At the rear of a channel-shaped slide table, an M12 × 1 stop bolt needs a holder. Measure x forward from the table's rear edge, y from the centre line and z from the table's face.

The bolt lies at y 0, z 12.5 and is pushed rearward by up to 440 N at each stroke's end. The table offers pads at z 6.5, outward from y ±7, that run from x 0 to a shoulder at x 10.5 facing forward; a notch in front of it goes down to z 4.1. Between the pads the floor is at z 3.8. Legs stand at y ±24. Two M5 screws come up at x 6.5, y ±17, and reach z 16.2.

The holder passes under a fixed body at z 17.5, which has a round channel of 9.5 mm radius about y 0, z 14. Other fixed parts come as near as x 14.4. Yearly quantity is 3,000.

Room is what shapes this part. It must hold a 12 mm thread between a floor at z 3.8 and a body at z 17.5, so most of it is a low bar with its top at z 16.5. A hump of 8.5 mm radius rises into the body's channel and leaves 2.5 mm of metal round the thread. Below the thread 2 mm remains.

The bar is 13 mm thick, which stays 1.4 mm clear of the fixed parts, and 47.8 mm wide, to fit between the legs.

Two heels hook in front of the table's shoulders and take the blow: 440 N / 38 mm² = 11.6 MPa. The screws then only resist tipping, 440 × 7 / 6.5 / 2 = 237 N each.

I mill it from 7075-T6 flat bar, whose strength suits the loaded threads, and anodise it. The M5 holes go right through, so they are simple to tap and clean.

The model, in OpenSCAD:

```openscad
// Adjuster bracket.
//
// x runs rearward from the bar's front face, so a place at x here is at 13 - x in the brief; y and z are the brief's.

$fn = 96;
eps = 0.01;

LEAD = 0.4; // lead-in chamfer
TONGUE_PLAY = 0.1;
TONGUE_BEVEL = 0.8;
KEEL_Y = 5.5;
KEEL_Z = 4.5;
HEEL = 2.5; // two heels hook in front of the table's shoulders and take the stop's blow
HEEL_YS = [9.5, 19];
LEG_IN = 24;
LEDGE_Z = 6.5;
ADJUSTER_Z = 12.5;
ADJUSTER_D = 12;
BRACKET_T = 13;
BRACKET_TOP = 16.5;
HUMP_R = 8.5;
HUMP_FOOT_R = 3.5;
BRACKET_SCREW_Y = 17;
SIDES = [1, -1];

TONGUE_Y = LEG_IN - TONGUE_PLAY;

// A through hole from z = 0 downward, with its lead-ins.
module passage(d, length, mouth = LEAD) {
    rotate_extrude()
        polygon([
            [0, eps],
            [d / 2 + mouth + eps, eps],
            [d / 2, -mouth],
            [d / 2, mouth - length],
            [d / 2 + mouth + eps, -length - eps],
            [0, -length - eps]
        ]);
}

// What is cut from both lower corners, outside the keel and below the ledge, with the tongue's bevels.
module rebates() {
    for (s = SIDES)
        scale([s, 1])
            polygon([
                [KEEL_Y, 0],
                [TONGUE_Y + eps, 0],
                [TONGUE_Y + eps, LEDGE_Z + TONGUE_BEVEL + eps],
                [TONGUE_Y - TONGUE_BEVEL, LEDGE_Z],
                [KEEL_Y, LEDGE_Z]
            ]);
}

// Both heels under the foot, from the front face toward the rear.
module heels() {
    for (s = SIDES)
        translate([0, s * (HEEL_YS[0] + HEEL_YS[1]) / 2 - (HEEL_YS[1] - HEEL_YS[0]) / 2, KEEL_Z])
            cube([HEEL, HEEL_YS[1] - HEEL_YS[0], LEDGE_Z - KEEL_Z + eps]);
}

module bracket_outline() {
    difference() {
        // the hump's feet are rounded into the top
        offset(r = -HUMP_FOOT_R) offset(delta = HUMP_FOOT_R) union() {
            translate([0, ADJUSTER_Z]) circle(HUMP_R);
            translate([-TONGUE_Y, KEEL_Z]) square([2 * TONGUE_Y, BRACKET_TOP - KEEL_Z]);
        }
        translate([-TONGUE_Y - eps, 0]) square([2 * (TONGUE_Y + eps), KEEL_Z]);
        rebates();
    }
}

module screw_hole() {
    cone_h = 2.8 / tan(30);
    cylinder(r = 2.5, h = BRACKET_TOP);
    translate([0, 0, -eps])
        cylinder(r1 = 2.8 + eps * tan(30), r2 = 0, h = cone_h + eps);
}

module bracket() {
    difference() {
        union() {
            rotate([90, 0, 90]) linear_extrude(BRACKET_T) bracket_outline();
            heels();
        }
        translate([0, 0, ADJUSTER_Z]) rotate([0, -90, 0]) passage(ADJUSTER_D, BRACKET_T);
        for (s = SIDES)
            translate([BRACKET_T / 2, s * BRACKET_SCREW_Y, LEDGE_Z]) screw_hole();
    }
}

bracket();
```
